A mopping robot parks over a recess in its dock's floor and cleans its wet belt there; this removable part holds the dirty water and gives the running belt something to rub on. Measured from the middle of the recess's front edge at deck level, the recess is 284 mm wide, 98 long and 15.8 deep, with 8 mm corners and walls that close in by 1° toward the floor, while the belt, 260 mm wide with 4 mm of pile, passes from 10 to 70 mm back, its surface rising from 1.4 to 3.0 mm above the deck under about 10 N. A suction hose 6 mm thick dips in at x = -18, 86 mm back, and a level float 18 mm across, with a 4 mm socket underneath, stands at x = 60, 86 mm back; 30,000 a year are needed, proof against detergent and hair.

The part is a shallow tub with scrubbing ribs, so I mould it in ABS in one piece. Its walls and floor are 1.8 mm thick and lean with the recess, leaving 0.5 mm all round so that it lifts out.

Twelve ribs, 2.1 mm thick at the root, reach 1.5 mm into the pile. Their crests rise with the belt, so the bite is the same at front and back. Over the 60 mm of crest that bites to the full depth, each rib slants 22 mm sideways while the pitch is 21 mm, so neighbours just overlap. The two halves slant opposite ways, which leaves a strip about 8 mm wide at the belt's middle to the water alone. Roots have a 1 mm radius, which is also easier to rinse.

Eight pins on a 14 mm circle stand round the hose. The gaps of about 2.8 mm hold back clumps of hair. A 4.08 mm peg grips the float's socket. On the bare floor the float's foot would run 0.15 mm into the 1 mm cove along the rear wall and couldn't sit flat, so it stands on a round seat, 14 mm across and 0.4 mm high, which holds its rim 0.25 mm above the cove. The float answers to a level 0.4 mm higher for it, or about 10 ml more water.

The model, in build123d:

```python
"""Wash tray. The robot floods its belt from its own nozzles, and runs it over slanted ribs that reach 1.5 into the pile and overlap across each half of its width.
The origin is on the floor under the middle of the dock's front; the recess's front edge lies at y = 52, and the deck at z = 23."""

import math
from build123d import *

DRAFT = 1
STEEP = 0.6
UNDRAFTED = 3
COVE = 1
TIGHT = 0.08
WHEEL_D = 70
AXLE_Z = WHEEL_D / 2
FRONT_ROLL = (54, 13, 9)
REAR_ROLL = (114, 18, 14)
BASE_Z = 23
FLOAT_PEG = 4
TRAY_FLOAT = (60, 138)
SUMP = (-142, 142, 52, 150)
LEAN = 1.5
PARK_Y = 7
PARKED = Location((0, PARK_Y, BASE_Z + AXLE_Z)) * Rotation(LEAN, 0, 0) * Location((0, 0, -AXLE_Z))


def polar(centre, radius, angle):
    return centre[0] + radius * math.cos(math.radians(angle)), centre[1] + radius * math.sin(math.radians(angle))


def closed(runs):
    """The face inside runs of one point or of three (an arc), joined by lines."""
    edges = []
    for run, following in zip(runs, runs[1:] + runs[:1]):
        if len(run) == 3:
            edges.append(Edge.make_three_point_arc(*run))
        if (Vector(run[-1]) - Vector(following[0])).length > 1e-5:
            edges.append(Edge.make_line(run[-1], following[0]))
    face = Face(Wire(edges))
    return face if face.normal_at().Z > 0 else -face


def outline(*corners):
    """A polygon; a corner's third number is its radius."""
    runs = []
    for before, corner, after in zip(corners[-1:] + corners[:-1], corners, corners[1:] + corners[:1]):
        at, radius = Vector(*corner[:2]), corner[2] if len(corner) > 2 else 0
        a, b = ((Vector(*p[:2]) - at).normalized() for p in (before, after))
        half = math.radians(a.get_angle(b)) / 2
        runs.append([at + a * radius / math.tan(half), at + (a + b).normalized() * radius * (1 / math.sin(half) - 1), at + b * radius / math.tan(half)] if radius else [at])
    return closed(runs)


def rect(u0, u1, v0, v1, radius=0):
    return outline((u0, v0, radius), (u1, v0, radius), (u1, v1, radius), (u0, v1, radius))


def patch(u, v, length, width, radius=0):
    return rect(u - length / 2, u + length / 2, v - width / 2, v + width / 2, radius)


def disc(u, v, d):
    return Face(Wire.make_circle(d / 2, Plane((u, v, 0))))


def discs(places, d):
    return [disc(*p[:2], d) for p in places]


def prism(sketch, start, end, along="z", draft=None, nose=0, root=0):
    """The sketch, true at start, extruded to end, narrowing by its draft; nose rounds the end, and root flares the start. Sketches lie in (x, y), (y, z) or (x, z)."""
    plane = {"z": Plane.XY.offset(start), "x": Plane.YZ.offset(start), "y": Plane.XZ.offset(-start)}[along]
    way = Vector(*(float(along == k) for k in "xyz")) * math.copysign(1, end - start)
    height = abs(end - start)
    if draft is None:
        draft = 0 if height <= UNDRAFTED + 1e-6 else DRAFT if height <= 25 else STEEP
    solids = []
    for face in [f for s in (sketch if isinstance(sketch, list) else [sketch]) for f in s.faces()]:
        solid = extrude(plane * face, height, dir=way, mode=Mode.PRIVATE).solid()
        if draft:
            sides = [f for f in solid.faces() if abs(f.normal_at().dot(way)) < 0.5]
            solid = solid.draft(sides, Plane(plane.origin, z_dir=way), draft)
        if nose:
            solid = solid.fillet(nose, solid.faces().sort_by(Axis(plane.origin, way))[-1].edges())
        if root:
            ground = Solid.extrude(Plane(solid.faces().sort_by(Axis(plane.origin, way))[0]) * patch(0, 0, 1000, 1000), -way)
            standing = solid + ground
            solid = standing.fillet(root, sharp_edges(standing).group_by(Axis(plane.origin, way))[0]) - ground
        solids.append(solid)
    return solids[0] if len(solids) == 1 else solids


def pad(sketch, start, end, along="z", draft=None, nose=0, root=0):
    add(prism(sketch, start, end, along, draft, nose, root))


def pocket(sketch, start, end, along="z", draft=None, nose=0, root=0):
    add(prism(sketch, start, end, along, draft, nose, root), mode=Mode.SUBTRACT)


def sharp_edges(shape, inside=True):
    """The edges in which two faces meet in a sharp inside corner, or in an outside one."""
    sides = {}
    for face in shape.faces():
        for edge in face.edges():
            sides.setdefault(edge, []).append(face.normal_at(edge @ 0.5))
    return ShapeList(edge for edge, (one, *other) in sides.items() if other and one.cross(other[0]).dot(edge % 0.5) * (-1 if inside else 1) > 0.7)


def float_peg(place, root, way=1):
    pad(disc(*place, FLOAT_PEG + TIGHT), root, root + way * UNDRAFTED)


def docked(x, y, z):
    """Where a point of the parked robot lies."""
    return tuple((PARKED * Location((x, y, z))).position)


x0, x1, y0, y1 = SUMP
belt = [docked(0, y, 1.5)[1:] for y in (FRONT_ROLL[0], REAR_ROLL[0])]
ribs = [outline((s * (x - 1.1), 56), (s * (x + 1.1), 56), (s * (x + 27.1), 126), (s * (x + 24.9), 126)) for s in (1, -1) for x in range(3, 109, 21)]
with BuildPart() as tray:
    pad(rect(x0 + 0.5, x1 - 0.5, y0 + 0.5, y1 - 0.5, 7.5), BASE_Z, 7.2, nose=COVE + 1.8)
    pocket(rect(x0 + 2.3, x1 - 2.3, y0 + 2.3, y1 - 2.3, 5.7), BASE_Z, 9)
    crest = prism(outline((belt[0][0] - 4, 8), (belt[1][0] + 4.5, 8), (belt[1][0] + 4, belt[1][1] - 3), belt[1], belt[0], (belt[0][0] - 3.5, belt[0][1] - 3)), x0, x1, "x", 0)
    add([rib & crest for rib in prism(ribs, 9, 30, draft=STEEP)])
    fillet(sharp_edges(tray), COVE)
    pad(discs([polar((-18, 138), 7, 45 * k) for k in range(8)], 2.6), 9, 19)  # strainer round the suction hose
    pad(disc(*TRAY_FLOAT, 14), 9, 9.4)  # lifts the float's rim clear of the cove along the rear wall
    float_peg(TRAY_FLOAT, 9.4)

result = tray.part
```
